- A camera module, 22 x 22 mm, sits in a pocket in a robot's wall. This part holds it in from behind.
- Datum: the lens axis. The camera's back lies 1.5 mm short of the end faces of two nylon pillars, 11 mm across, centred 16 mm to either side.
- A foam pad, 18 x 18 x 2 mm, goes between camera and part and takes up the tolerance.
- M3 screws come through the pillars from outside. Inside the hull no hand or spanner can hold a nut.
- The camera's lead leaves upward from its top edge, 11 mm above the axis, and must stay free.
- A hard landing presses the camera back with 30 N.
- Dry interior; 400 a year.

A flat strip across both pillars does the job: 43 x 20 mm, cut from 1.5 mm aluminium sheet. Its length ends flush with the pillars' outer edges. Its height stops 1 mm short of the camera's top edge, so the lead can leave freely.

Since nobody can hold a nut inside, the two holes are 4.2 mm, sized for M3 clinch nuts that are pressed in beforehand. They sit at ±16 mm, in line with the pillars.

When the strip is drawn against the pillars, the 2 mm foam is squeezed to 1.5 mm and keeps the camera from rattling.

Under 30 N at mid-span the bending moment is 30 x 32 / 4 = 240 N mm. The section has 20 x 1.5² / 6 = 7.5 mm³, which gives 32 MPa, far below the sheet's yield.

The part in CadQuery (millimetres):

```python
"""Camera bracket."""

import cadquery as cq

BRACKET = (43, 20, 4)
BRACKET_HOLES = [(-16, 0), (16, 0)]
SHEET_T = 1.5
CLINCH_D = 4.2

width, height, radius = BRACKET

plate = cq.Workplane("XY").rect(width, height).extrude(SHEET_T).edges("|Z").fillet(radius)
holes = cq.Workplane("XY").pushPoints(BRACKET_HOLES).circle(CLINCH_D / 2).extrude(SHEET_T)

result = plate.cut(holes)
```
